This shield closes the rear of a 264 mm square motor and carries its rear bearing. Datum: the housing's rear face on the shaft axis, plus rearward.

- Housing: 246 bore, 10 deep; eight M8 threads at (±77.5, ±106) and (±106, ±77.5).
- Bearing 50 x 90 x 20, from -36 to -16. It must slide as the motor warms. A wave spring behind it fills 3 mm and pushes with 420 N.
- Resolver: 37 body, its 42 flange seated at -4; three M4 clamp screws on a 50 circle.
- Cover: 160 x 3, outer face at +20, with a 130 x 2 O-ring and four M4 screws on a 146 circle.
- Resolver cable: 10 mm plug, clipped by an M3 screw at (-55, -13) seen from behind; it leaves forward and up, toward the 12 mm signal hole on the centre line of the housing's top, at -20.
- A terminal box seated on the housing's top overhangs the shield.

Radial load 800 N; up to 110 °C; spray outside; 1,500 a year.

The bearing, resolver and housing spigot must share one axis, so one piece carries all three. At 1,500 a year I gravity die cast it in A356 and turn the fits.

The spigot is 8 long with 0.08 play and an O-ring groove. The bearing seat has 0.03 play so that the ring slides. At 110 °C the aluminium opens it by about 0.08 more, so a groove in mid-seat takes an O-ring that stops the outer ring creeping.

A 9 mm web separates the bearing from the resolver pocket. The wall under the cover is only 7 thick, less than an M4 tapped hole needs, so four ribs back those holes. A 12 mm hole, 30 degrees off vertical, passes the plug. The housing screws sit on ears 13 thick. The cast rim stays 1 mm inside the housing's sides, so the terminal box seats on the housing alone.

CAD program (CadQuery, mm):

```python
"""Rear shield 264."""

import math
import cadquery as cq

SPIGOT_PLAY, SEAT_PLAY = 0.08, 0.03  # the rear bearing slides
STOCK, DRAFT, LEAD_IN = 1.5, 2, 0.8  # castings' machining stock and draft, and chamfers
SPIGOT = 8
CORD, CORD_DEPTH, CORD_WIDTH, CORD_AT = 2, 1.5, 2.8, 2.2  # O-rings and their grooves
CREEP_CORD_DEPTH = 1.7  # an O-ring in the rear seat keeps the sliding bearing's outer ring from creeping
TIE_HOLE = 9
POCKET_R, POCKET_DEEP, REAR_WEB, REAR_WALL = 62, 24, 9, 10  # resolver pocket of the rear shield
REAR_SET_BACK = 1  # the rear shield's cast rim stays below the housing's sides, clear of the terminal box
CABLE_HOLE, CABLE_HOLE_AT, CABLE_SLANT, SLEEVE = 12, 65, 30, (5, 14)  # the resolver cable's way, which its plug passes; its sleeve's bore and length
PLUG_L = 26
PLUG_AT = -44
CLIP_REACH = 11
CLIP_THREAD = 3
COVER_D, COVER_T, COVER_PCD, COVER_CORD = 160, 3, 146, 130
RESOLVER_D = 37
RESOLVER_PCD = 50
RESOLVER_PAD = 64
SPRING_ROOM = 3
COVER_THREAD, COVER_PITCH, COVER_TAP, REAR_HUB_WALL, REAR_RIB = 4, 0.7, 9, 7, 10
THROUGH = 100  # longer than any hole

size, rear_t, bore = 264, 20, 246
tie, tie_sink, ear_t, ear_d, arm, rear_r = (77.5, 106), (16, 13), 13, 20, 80, 130
bearing_d, bearing_w = 90, 20  # 6210

spigot_r = (bore - SPIGOT_PLAY) / 2
floor = rear_t - POCKET_DEEP  # the resolver pocket's floor, from the rear shield's joint face
seat_floor = floor - REAR_WEB
rear_hub_end = seat_floor - SPRING_ROOM - bearing_w - 1
tie_holes = [(a * u, b * w) for u, w in (tie, tie[::-1]) for a in (1, -1) for b in (1, -1)]


def lean(height, angle=DRAFT):
    return height * math.tan(math.radians(angle))


def polar(radius, angle):
    return radius * math.cos(math.radians(angle)), radius * math.sin(math.radians(angle))


def round_piece(points):
    """A round piece from half of its section, with corners (radius, z) or (radius, z, corner radius)."""
    profile = cq.Sketch().polygon([p[:2] for p in [*points, points[0]]])
    for p in points:
        if len(p) == 3:
            profile = profile.reset().vertices(cq.NearestToPointSelector((p[0], p[1], 0))).fillet(p[2])
    return cq.Workplane("XZ").placeSketch(profile.reset()).revolve(360, (0, 0, 0), (0, 1, 0))


COVER_HOLES = [polar(COVER_PCD / 2, 45 + 90 * k) for k in range(4)]
CLAMP_ANGLES = (90, 210, 330)
RESOLVER_HOLES = [polar(RESOLVER_PCD / 2, angle) for angle in CLAMP_ANGLES]
CLIP_HOLE = (PLUG_AT - CLIP_REACH, -PLUG_L / 2)


def cast_rear_shield():
    """The gravity die casting, with its machining stock."""
    joint, tip, hub_end, inner = -STOCK, -SPIGOT - STOCK, rear_hub_end - STOCK, rear_t - REAR_WALL
    spigot, well, seat = bore / 2 + STOCK, bore / 2 - SPIGOT, bearing_d / 2 - STOCK
    hub, dish, core, pad = bearing_d / 2 + REAR_HUB_WALL, POCKET_R + 7, RESOLVER_D / 2 - STOCK, RESOLVER_PAD / 2
    step, across = seat_floor - STOCK, size - 2 * REAR_SET_BACK

    # a disc with an arm to each side
    plate = cq.Sketch().circle(rear_r).rect(across, arm).rect(arm, across).clean().vertices().fillet(2).reset()
    casting = cq.Workplane("XY", origin=(0, 0, joint)).placeSketch(plate).extrude(rear_t - joint, taper=1)

    # ears for the screws
    ears = cq.Workplane("XY", origin=(0, 0, joint)).pushPoints(tie_holes).circle(ear_d / 2).extrude(ear_t - joint, taper=1)
    sink = cq.Solid.makeCone(tie_sink[0] / 2, tie_sink[0] / 2 + lean(rear_t), rear_t)
    sinks = cq.Workplane("XY", origin=(0, 0, ear_t)).pushPoints(tie_holes).eachpoint(lambda loc: sink.moved(loc))
    casting = casting.union(ears).cut(sinks)

    middle = cq.Workplane("XY").circle(well + 2).extrude(2 * rear_t, both=True)
    bowl = round_piece([
        (core, floor + STOCK), (core - lean(floor + STOCK - step), step), (seat - lean(step - hub_end), step, 2), (seat, hub_end),
        (hub - lean(seat_floor - hub_end), hub_end), (hub, seat_floor, 3), (dish, seat_floor, 5), (dish + lean(inner - seat_floor), inner, 3),
        (well - lean(inner - tip), inner, 3), (well, tip), (spigot, tip), (spigot + lean(SPIGOT), joint), (well + 4, joint), (well + 4, rear_t),
        (POCKET_R + lean(POCKET_DEEP), rear_t), (POCKET_R, floor - 1, 2), (pad + 1, floor - 1), (pad, floor + STOCK)])

    # ribs, which take the cover's screws
    ribs = (
        cq.Workplane("XY")
        .polarArray((dish + well) / 2, 45, 360, 4)
        .rect(well - dish + 8, REAR_RIB + 1)
        .extrude(inner + 1 + SPIGOT - 1, taper=DRAFT)
        .rotate((0, 0, 0), (1, 0, 0), 180)
        .translate((0, 0, inner + 1))
    )
    return casting.cut(middle).union(bowl).union(ribs)


# the machined faces
seat, resolver = (bearing_d + SEAT_PLAY) / 2, RESOLVER_D / 2
cover_seat, cord, cover_r = rear_t - COVER_T, COVER_CORD / 2 + CORD + 0.1, COVER_D / 2 + 0.3
groove_r = bore / 2 - CORD_DEPTH
machined = round_piece([
    # bearing seat and resolver seat, from the front to the rear
    (seat + LEAD_IN, rear_hub_end), (seat, rear_hub_end + LEAD_IN), (seat, seat_floor), (resolver, seat_floor),
    (resolver, floor - 0.5), (resolver + 0.5, floor), (RESOLVER_PAD / 2 + 3, floor),
    # the rebates for the cover's O-ring and the cover, from the inside out
    (RESOLVER_PAD / 2 + 3, cover_seat - CORD_DEPTH), (cord, cover_seat - CORD_DEPTH), (cord, cover_seat), (cover_r, cover_seat),
    (cover_r, rear_t + 1), (size, rear_t + 1), (size, 0),
    # from the joint face to the spigot's tip, with the O-ring's groove
    (spigot_r, 0), (spigot_r, -CORD_AT), (groove_r, -CORD_AT), (groove_r, -CORD_AT - CORD_WIDTH), (spigot_r, -CORD_AT - CORD_WIDTH),
    (spigot_r, LEAD_IN - SPIGOT), (spigot_r - LEAD_IN, -SPIGOT),
    (bore / 2 - SPIGOT - 2, -SPIGOT), (bore / 2 - SPIGOT - 2, rear_hub_end)])

# the O-ring's groove in the bearing seat
creep_at = seat_floor - SPRING_ROOM - bearing_w / 2
creep_groove = (
    cq.Workplane("XY", origin=(0, 0, creep_at - CORD_WIDTH / 2))
    .circle(bearing_d / 2 + CREEP_CORD_DEPTH)
    .extrude(CORD_WIDTH)
)

holes = (
    cq.Workplane("XY", origin=(0, 0, -THROUGH / 2))
    .pushPoints(tie_holes).circle(TIE_HOLE / 2)
    .pushPoints(RESOLVER_HOLES).circle(COVER_THREAD / 2)
    .pushPoints([CLIP_HOLE]).circle(CLIP_THREAD / 2)
    .extrude(THROUGH)
)

# the resolver cable's hole; its z points up and to the front, toward the signal hole
rise, run = polar(1, CABLE_SLANT)
cable_way = cq.Plane(origin=(0, CABLE_HOLE_AT, floor), xDir=(1, 0, 0), normal=(0, rise, -run))
cable_hole = cq.Workplane(cable_way).circle(CABLE_HOLE / 2).extrude(1.5 * SLEEVE[1], both=True)

# a blind tapped hole going down from z = 0, with the tap drill's run-on and point
r, core, drill_end = COVER_THREAD / 2, (COVER_THREAD - COVER_PITCH) / 2, -COVER_TAP - 2.5 * COVER_PITCH
tapped = round_piece([(0, 2), (r, 2), (r, -COVER_TAP), (core, -COVER_TAP), (core, drill_end), (0, drill_end - 0.6 * core)]).val()
cover_taps = cq.Workplane("XY", origin=(0, 0, cover_seat)).pushPoints(COVER_HOLES).eachpoint(lambda loc: tapped.moved(loc))

result = (
    cast_rear_shield()
    .intersect(machined)
    .cut(creep_groove)
    .cut(holes)
    .cut(cable_hole)
    .cut(cover_taps)
)
```
